- Outer face of a desk robot's flipper-like arm. Passengers pull at it: 30 N, at worst at the tip.
- Each robot has a left and a right arm, so 2,000 shells a year are needed.
- Datum: the shoulder pivot's axis, where it meets the arm's inner face. x runs down the arm, z away from the body; mm.
- Mating part: an oval inner plate, 2.8 thick, which carries the pivot. It is centred at x 16.7, measures 52.1 × 34.2 at z 0, and tapers by 2° a side.
- The plate must end flush with the shell's edge and be joined for good. Its outer face has a melting bead, 0.75 wide and 0.4 high, that runs 0.6 to 0.7 inside the plate's edge.
- The body lies at z 0 and below; nothing limits the arm outward.
- Handled indoors, always in view.

The two arms differ only if the flipper has a front and a back. I make it symmetrical about its length, so one mould serves both sides. It is 60 mm long, 40 mm wide and 11.5 mm deep, from 15 mm above the pivot to 45 mm below it. The crown leans toward the tip.

ABS suits the visible surface and welds well to a plate of its own kind. Round the hollow the wall is about 2 mm over the crown, 1.5 mm at the upper end and 2.6 mm at the tip; it is about 0.7 mm at its thinnest, beside the plate's upper end. The open side has a seat 2.8 mm deep that tapers with the plate and leaves about 0.05 mm round it. At its bottom is a ledge 1.3 to 1.6 mm wide, where the bead melts in an ultrasonic weld; the plate then sinks flush.

No screw shows. At the tip, 30 N gives 1.35 N·m about the pivot, which the weld passes to the plate along its whole edge, some 130 mm. The gate is under the rim at the tip.

CAD program (build123d, mm):

```python
"""Arm shell."""

import functools
import math
from build123d import *

FAR = 500  # past everything
ARM_L, ARM_W, ARM_T, ARM_DROP, ARM_SUNK, ARM_SHEAR = 60, 40, 11.5, 15, 7, 0.6  # drop: from the shoulder down to the flipper's middle
ARM_WALL, ARM_PLATE_T, ARM_LAND = 2, 2.8, 1  # land: the shell's wall beside the plate's ledge


def tan(a):
    return math.tan(math.radians(a))


def slab(x=(-FAR, FAR), y=(-FAR, FAR), z=(-FAR, FAR)):
    return Solid.make_box(x[1] - x[0], y[1] - y[0], z[1] - z[0], Plane((x[0], y[0], z[0])))


def ellipsoid(axes, at, inset=0, turn=(0, 90, 0), shear=0):
    """turn lays the ball's poles and seam where no cut meets them; shear pushes its crown along x."""
    a, b, c = (v - inset for v in axes)
    ball = Solid.make_sphere(1).moved(Rot(*turn))
    return ball.transform_geometry(Matrix([[a, 0, shear * c, at[0]], [0, b, 0, at[1]], [0, 0, c, at[2]], [0, 0, 0, 1]]))


@functools.cache
def flipper(inset=0):
    """An arm's body about its shoulder: z points away from the torso, x down the arm."""
    share = math.sqrt(1 - (ARM_SUNK / (ARM_SUNK + ARM_T)) ** 2)
    return ellipsoid((ARM_L / 2 / share, ARM_W / 2 / share, ARM_SUNK + ARM_T), (ARM_DROP - ARM_SHEAR * ARM_SUNK, 0, -ARM_SUNK), inset, shear=ARM_SHEAR)


def flipper_oval(inset, z, grow=0, at=None):
    """The flipper's section at height z, made larger by grow, and laid at another height if at says so."""
    share, c = math.sqrt(1 - (ARM_SUNK / (ARM_SUNK + ARM_T)) ** 2), ARM_SUNK + ARM_T - inset
    a, b = ((size / 2 / share - inset) * math.sqrt(1 - ((z + ARM_SUNK) / c) ** 2) + grow for size in (ARM_L, ARM_W))
    return Wire.make_ellipse(a, b, Plane((ARM_DROP + ARM_SHEAR * z, 0, z if at is None else at)))


def arm_pocket(grow=0):
    """The plate's seat in the arm's shell, up to the ledge that it is welded to."""
    return Solid.make_loft([flipper_oval(ARM_LAND, ARM_PLATE_T, grow + (ARM_PLATE_T - z) * tan(2), z) for z in (0, ARM_PLATE_T)], ruled=True)


with BuildPart() as arm:
    add(flipper())
    add(slab(z=(0, FAR)), mode=Mode.INTERSECT)
    add(flipper(ARM_WALL) & slab(z=(ARM_PLATE_T, FAR)), mode=Mode.SUBTRACT)
    add(arm_pocket(), mode=Mode.SUBTRACT)

result = arm.part
```
